A generator set lets out its fuel, engine oil and coolant at three points along one side of its skid, and each point needs a seat for its plug in mild steel plate. From outside, a hexagon plug M20 × 1.5 screws in with 14 mm of thread and seals under a collar 26 mm across. At the oil and coolant points a hose tail M20 × 1.5, with 10 mm of thread, enters from behind on the same axis. The fuel point sits on an 8 mm tank wall over a 22 mm hole, with a flange 42 mm below its axis; the other two pass through a 6 mm wall. The only loads are the spanner's and a small head of liquid, and 600 are needed a year.

One boss serves all three points if it is threaded right through. The two threads set its length: 14 mm for the plug and 10 mm for the hose tail leave 1 mm between them in 25 mm.

It is turned from 40 mm round bar in S235, which welds to the skid's plate without special care. Around the M20 × 1.5 thread that leaves 10 mm of steel, so the weld at the rim stays away from the thread and a spanner can't spread it. On the tank, its 20 mm radius stays well clear of the flange 42 mm below.

The outer rim has a 1.5 mm chamfer. The flat inside it is still 37 mm across, ample for the plug's 26 mm collar.

The model, in build123d:

```python
"""Drain boss."""

from build123d import *

ADD, CUT = Mode.ADD, Mode.SUBTRACT


def rod(a, b, d, mode=ADD):
    run = Vector(b) - Vector(a)
    add(Solid.make_cylinder(d / 2, run.length, Plane(a, z_dir=run)), mode=mode)


def disc(d, z0, z1, at=(0, 0), mode=ADD):
    rod((*at, min(z0, z1)), (*at, max(z0, z1)), d, mode)


DRAIN_BOSS = (40, 25, 20, 1.5)
BOSS_EDGE = 1.5


def welding_boss(d, length, bore, _pitch):
    with BuildPart() as p:
        disc(d, 0, length)
        chamfer(p.edges().sort_by(Axis.Z)[-1], BOSS_EDGE)
        disc(bore, 0, length, mode=CUT)
    return p.part


result = welding_boss(*DRAIN_BOSS)
```
